This cap closes the top of a robot's tower of white ABS shells, round the foot of its camera head. Datum: the tower's axis at the cap's top face; front is -y.

- The shells' rim lies 10 mm down, and the cap continues their outline.
- Rear half: 370 wide, back at +170; sides R400, back R330, corners R115.
- Front half: the sides run on until their normal is 81° from straight ahead, then straight to a flat front with R14 corners. The front lies at -173 on top and leans back 15°.
- Four plinth legs, 19 mm thick here, pass through on a 110 mm circle. The plinth, 185 mm square, hangs 1 mm above.
- Four 20 mm posts at (±60, ±85) carry the cap from a plate 13 mm down.
- The head's weight bypasses it; a hand may press with 60 N. It is wiped daily.
- 100 a year.

The cap is a cover and not a structure, but it must match the shells in colour and outline. I vacuum form it from the same white ABS, 3 mm thick. At 100 a year one simple mould is enough.

It is only 9 mm deep, so the sheet hardly thins. It ends 1 mm above the shells' rim, an even seam that absorbs the scatter of formed pieces. The top edge is rounded to R8, which the sheet follows easily and a cloth wipes clean.

One round opening of 134 mm, routed after forming, lets all four legs through. They reach 64.5 mm from the axis, so about 2.5 mm stays free and the head never bears on the plastic. The 185 mm plinth hides the cut edge. The underside is flat where the four posts stand.

The part in build123d (millimetres):

```python
"""Shoulder cap. Here z counts from the floor the robot stands on: the cap's top face, the brief's datum, lies at z = 1280."""

import math
from functools import cache
from build123d import *

WALL = 3
SEAM = 1
SIDE_DRAFT = 3
CORNER_R = 115
FORM_LIP = 6
BASE_W, BASE_SIDE_R, BASE_FRONT_R = 534, 5000, 2000
BASE_L, TORSO_L = 580, 340
BASE_NOSE = -BASE_L / 2
TORSO_W, TORSO_SIDE_R, TORSO_FRONT_R = 370, 400, 330
TORSO = 0
CAP_Z = 1270
SHOULDER_Z = 1280
EDGE_R = 8
HOOD_Y = -173
HOOD_LEAN = 15
CHEEK_ANGLE = 81
HOOD_CORNER_R = 14
SCREEN_Z = 1163
PLINTH_WAY = 134
UP = (0, 0, 1)
RIGHT = (1, 0, 0)


def sin(angle):
    return math.sin(math.radians(angle))


def cos(angle):
    return math.cos(math.radians(angle))


def tan(angle):
    return math.tan(math.radians(angle))


def facing(origin, z, x=None):
    """A place whose z axis points the given way."""
    return Plane(origin, x_dir=x, z_dir=z).location


def pierce(places, d, reach=8):
    """Round holes through a wall that the places lie on."""
    with Locations(*places):
        Cylinder(d / 2, 2 * reach, mode=Mode.SUBTRACT)


def quarter(side, side_r, front, front_r, corner_r):
    """Side, corner and front arc of a section's front right quarter, each as (centre, radius, angle of its last normal from the front)."""
    span, p, q = front - side, side_r - corner_r, front_r - corner_r
    along = (p * p - q * q + span.length**2) / (2 * span.length)
    corner = side + span.normalized() * along + span.normalized().cross(Vector(UP)) * math.sqrt(p * p - along * along)
    angle = lambda v: math.degrees(math.atan2(v.X, -v.Y))
    return (side, side_r, angle(corner - side)), (corner, corner_r, angle(corner - front)), (front, front_r, 0)


def plan(share):
    """The arcs of the skin's section, this share of the way from the torso's to the base's."""
    half_w, half_l = (TORSO_W + share * (BASE_W - TORSO_W)) / 2, (TORSO_L + share * (BASE_L - TORSO_L)) / 2
    side_r = 1 / ((1 - share) / TORSO_SIDE_R + share / BASE_SIDE_R)
    front_r = 1 / ((1 - share) / TORSO_FRONT_R + share / BASE_FRONT_R)
    return quarter(Vector(half_w - side_r * cos(SIDE_DRAFT), side_r * sin(SIDE_DRAFT)), side_r, Vector(0, front_r - half_l), front_r, CORNER_R)


def on_plan(share, angle):
    """The point of the plan whose normal is so far from the front, and that normal."""
    centre, radius, _ = next(arc for arc in plan(share) if abs(angle) >= arc[2])
    normal = Vector(sin(angle), -cos(angle))
    return Vector(math.copysign(1, angle) * centre.X, centre.Y) + normal * radius, normal


def side_angle(share, y):
    centre, radius, _ = plan(share)[0]
    return math.degrees(math.acos((centre.Y - y) / radius))


def stations(share):
    a, b, c = side_angle(share, FORM_LIP), plan(share)[0][2], plan(share)[1][2]
    return [on_plan(share, angle) for angle in (a, (a + b) / 2, b, (b + c) / 2, c, 0)]


@cache
def half_plan(share, inset, z=0, slope=0):
    """The front half of the skin's section, a lip past the seam. slope: change of share per mm of height."""
    lower = stations(share - 0.01)
    right = [p - n * inset * math.hypot(1, (p - q).dot(n) * 100 * slope) for (p, n), (q, _) in zip(stations(share), lower)]
    points = [(p.X, p.Y) for p in right] + [(-p.X, p.Y) for p in right[-2::-1]]
    with BuildSketch(Plane.XY.offset(z)) as section:
        with BuildLine():
            for k in range(0, 10, 2):
                ThreePointArc(*points[k : k + 3])
            Line(points[-1], points[0])
        make_face()
    return section.sketch


@cache
def column(share, inset, z0, z1):
    """An upright length of the front half."""
    with BuildPart() as part:
        extrude(half_plan(share, inset, z0), z1 - z0, dir=UP)
    return part.part


def hood_y(z):
    return HOOD_Y - (SHOULDER_Z - z) * tan(HOOD_LEAN)


def hood_plan(inset, z, nose, corner_r, bow=0):
    """The front half of the section through the hood. bow: 0 where cheeks and front are flat, 1 where they curve as the torso does."""
    normal = lambda angle: Vector(sin(angle), -cos(angle))
    lip = side_angle(TORSO, FORM_LIP)
    right = [on_plan(TORSO, a)[0] - normal(a) * inset for a in (lip, (lip + CHEEK_ANGLE) / 2, CHEEK_ANGLE)]
    if bow:
        cheek_r, front_r = TORSO_SIDE_R / bow - inset, TORSO_FRONT_R / bow - inset
        (cheek, _, a), (corner, _, b), _ = quarter(right[-1] - normal(CHEEK_ANGLE) * cheek_r, cheek_r, Vector(0, nose + front_r), front_r, corner_r)
        right.append(cheek + normal((CHEEK_ANGLE + a) / 2) * cheek_r)
    else:
        a, b, y = CHEEK_ANGLE, 0, nose + corner_r
        corner = Vector(right[-1].X - corner_r / sin(a) + (y - right[-1].Y) / tan(a), y)
        right.append((right[-1] + corner + normal(a) * corner_r) / 2)
    right += [corner + normal(angle) * corner_r for angle in (a, (a + b) / 2, b)]
    points = [*[(p.X, p.Y) for p in right], (0, nose), *[(-p.X, p.Y) for p in right[::-1]]]
    with BuildSketch(Plane.XY.offset(z)) as section:
        with BuildLine():
            for k in range(0, 14, 2):
                if bow or k % 4 == 0:
                    ThreePointArc(*points[k : k + 3])
                else:
                    Line(points[k], points[k + 2])
            Line(points[-1], points[0])
        make_face()
    return section.sketch


@cache
def hood_face(inset, z0, z1):
    """The hood between two heights where its face leans back."""
    with BuildPart() as part:
        extrude(hood_plan(inset, z0, BASE_NOSE, HOOD_CORNER_R), z1 - z0, dir=UP)
        split(bisect_by=Plane(SCREEN_FACE).offset(-inset), keep=Keep.BOTTOM)
        fillet([e for e in part.faces().sort_by(Axis.Y)[0].edges() if abs(e.center().X) > 1], HOOD_CORNER_R - inset)
    return part.part


SCREEN_FACE = facing((0, hood_y(SCREEN_Z), SCREEN_Z), (0, -cos(HOOD_LEAN), sin(HOOD_LEAN)), RIGHT)


@cache
def cap_body(inset):
    heights = (CAP_Z - 10, SHOULDER_Z - inset)
    with BuildPart() as part:
        add(column(TORSO, inset, *heights))
        split(bisect_by=Plane.XZ, keep=Keep.TOP)
        mirror(about=Plane.XZ, mode=Mode.REPLACE)
        add(hood_face(inset, *heights).split(Plane.XZ))
        fillet([e for e in part.edges().filter_by(Axis.Z) if abs(e.center().Y) < 1], CORNER_R - inset)
        fillet(part.edges().group_by(Axis.Z)[-1], EDGE_R - inset)
    return part.part


@cache
def make_shoulder_cap():
    with BuildPart() as part:
        add(cap_body(0))
        split(bisect_by=Plane.XY.offset(CAP_Z + SEAM), keep=Keep.TOP)
        add(cap_body(WALL), mode=Mode.SUBTRACT)
        pierce([Pos(0, 0, SHOULDER_Z)], PLINTH_WAY)
    return part.part


result = make_shoulder_cap()
```
